Two camera modules on a drone tilt together in one box, closed in front by a separate bezel that carries them. Datum: the tilt axis, midway between the sides; x to starboard, y forward, mm.
- Thermal module: 21 square, from y −13 to 7, centred at x −11.5. Colour module: 19 square, from y −9 to 7, at x 10.5.
- Bezel at y 13, held by four 2.2 mm tapping screws at x ±12, z ±13.2, reaching 7.5 in.
- Tilt motor: face at x 25, four M2 on a 13 circle, 6 mm pilot. Its screws are driven from inside the box.
- A fixed 4.2 mm pin, 17 behind the axis, ends at x 26. It must stop the tilt at 95° down and 35° up.
- Everything swings within 23.5 of the axis.
- Motor peak 0.06 N m; rain; 150 a year.

The modules and the swing radius leave little choice of size: 50 × 32 mm outside, from y −16 to 13, with 2 mm walls. The rear edges are rounded by 4 mm, which keeps them well inside the swing and leaves 1.2 mm of wall there. I print it in PA12, open side up, dyed grey; it is light, and the tilt motor has to turn it.

The motor's screws can only be reached from the opposite side. An 18 mm hole there passes the whole screw circle, 17 mm over the heads, before the cameras go in. A rubber plug closes it afterwards.

Two lugs stand 4 mm out from the motor's side and overlap the fixed pin by 3 mm. They sit at the pin's radius, each set where it touches at its end of travel. The motor's peak torque presses there with only 0.06 / 0.017 = 3.5 N. The bezel's screws bite into 5 mm bosses that merge with the top and bottom walls, clear of the modules. Left round, the two at x −12 would clear the thermal module by only 0.2 mm, less than the print's tolerance of about 0.3 mm. A flat on each at z ±11.2 widens the gap to 0.7 mm and leaves 1.15 mm of wall at the pilot holes.

With a plain, dry rim, rain would get in at the bezel and stay with the cameras. So the rim has a notch 3 mm wide and 3 mm deep in the middle of the bottom wall, which drains the box both level and looking down; when the camera looks up, water stays at the back until it comes level again. A bead of silicone seals the rest of the rim when the bezel goes on. It is a neutral-curing one, whose vapour doesn't attack the electronics, and it has to be cut to open the box. The lenses leave a gap of 0.15 mm all round in the bezel, and I ask the bezel's designer to have that filled with the same silicone.

CAD program (OpenSCAD, mm):

```openscad
// Camera housing.

$fn = 96;
eps = 0.01;

M2_CLEAR = 2.3;
PILOT_D = 1.7;
PILOT_L = 8.5;
PILOT_BOSS_L = 10;
CLINCH_HOLE = 4.2;
TILT_STOPS = [-95, 35];
TILT_PIN_R = 17;
LUG_H = 4;
GM_PCD = 13;
GM_PILOT = 6;
CAMERA_W = 50;
CAMERA_H = 32;
CAMERA_BACK = -16;
CAMERA_FRONT = 13;
CAMERA_WALL = 2;
CAMERA_ROUND = 5;
BEZEL_SCREWS = [for (z = [-13.2, 13.2], x = [-12, 12]) [x, z]];
BOSS_FLAT = 11.2; // height of the flats over and under the tilt axis
DRAIN = 3;
ACCESS_D = 18;

depth = CAMERA_FRONT - CAMERA_BACK;
touch = 2 * asin(CLINCH_HOLE / 2 / TILT_PIN_R);

// A place in plan, given along a ray from the centre.
function turned(angle, along) = [along * cos(angle), along * sin(angle)];

// Children have the piece's x and z; they extrude toward -y.
module front_plane(y) {
    translate([0, y, 0]) rotate([90, 0, 0]) children();
}

// Children have the piece's y and z; they extrude toward +x.
module side_plane(x) {
    translate([x, 0, 0]) rotate([90, 0, 90]) children();
}

module rounded_rectangle(w, h, r) {
    offset(r = r) square([w - 2 * r, h - 2 * r], center = true);
}

module motor_holes() {
    circle(d = GM_PILOT + 0.2);
    pitch = GM_PCD / sqrt(2);
    for (i = [-1, 1], j = [-1, 1])
        translate([i * pitch / 2, j * pitch / 2]) circle(d = M2_CLEAR);
}

// One upright corner of the housing, with its back edge rounded
module corner() {
    r = CAMERA_ROUND - 1;
    rotate_extrude()
        polygon(concat(
            [[0, 0], [CAMERA_ROUND, 0]],
            [for (i = [0:24])
                let (a = i * 90 / 24)
                [CAMERA_ROUND - r + r * cos(a), depth - r + r * sin(a)]],
            [[0, depth]]
        ));
}

module body() {
    hull()
        for (i = [-1, 1], j = [-1, 1])
            translate([i * (CAMERA_W / 2 - CAMERA_ROUND), j * (CAMERA_H / 2 - CAMERA_ROUND), 0])
                corner();
}

module shell() {
    front_plane(CAMERA_FRONT)
        difference() {
            body();
            translate([0, 0, -eps])
                linear_extrude(depth - CAMERA_WALL + eps)
                    rounded_rectangle(CAMERA_W - 2 * CAMERA_WALL, CAMERA_H - 2 * CAMERA_WALL,
                                      CAMERA_ROUND - CAMERA_WALL);
        }
}

module housing() {
    difference() {
        union() {
            shell();
            front_plane(CAMERA_FRONT)
                for (p = BEZEL_SCREWS)
                    translate(p) cylinder(r = 2.5, h = PILOT_BOSS_L);
            // Two lugs, which meet the tilt stop pin
            side_plane(CAMERA_W / 2 - 2 * CAMERA_ROUND)
                for (i = [0, 1])
                    translate(turned(180 - TILT_STOPS[i] + [1, -1][i] * touch, TILT_PIN_R))
                        cylinder(d = CLINCH_HOLE, h = LUG_H + 2 * CAMERA_ROUND);
        }
        front_plane(CAMERA_FRONT)
            for (p = BEZEL_SCREWS)
                translate([p[0], p[1], -eps]) cylinder(d = PILOT_D, h = PILOT_L + eps);
        // Flats on the two bosses beside the thermal module, which slides in past them
        translate([BEZEL_SCREWS[0][0], CAMERA_FRONT, 0])
            cube([5 + 2 * eps, 3 * PILOT_BOSS_L, 2 * BOSS_FLAT], center = true);
        // Drain notch in the bottom of the rim; silicone seals the rest of the rim
        translate([0, CAMERA_FRONT, -CAMERA_H / 2])
            cube([DRAIN, 2 * DRAIN, 3 * CAMERA_WALL], center = true);
        side_plane(CAMERA_W / 2 - CAMERA_WALL - eps)
            linear_extrude(CAMERA_WALL + 2 * eps) motor_holes();
        // Way for the screwdriver
        side_plane(-CAMERA_W / 2 - eps)
            cylinder(d = ACCESS_D, h = CAMERA_WALL + 2 * eps);
    }
}

housing();
```
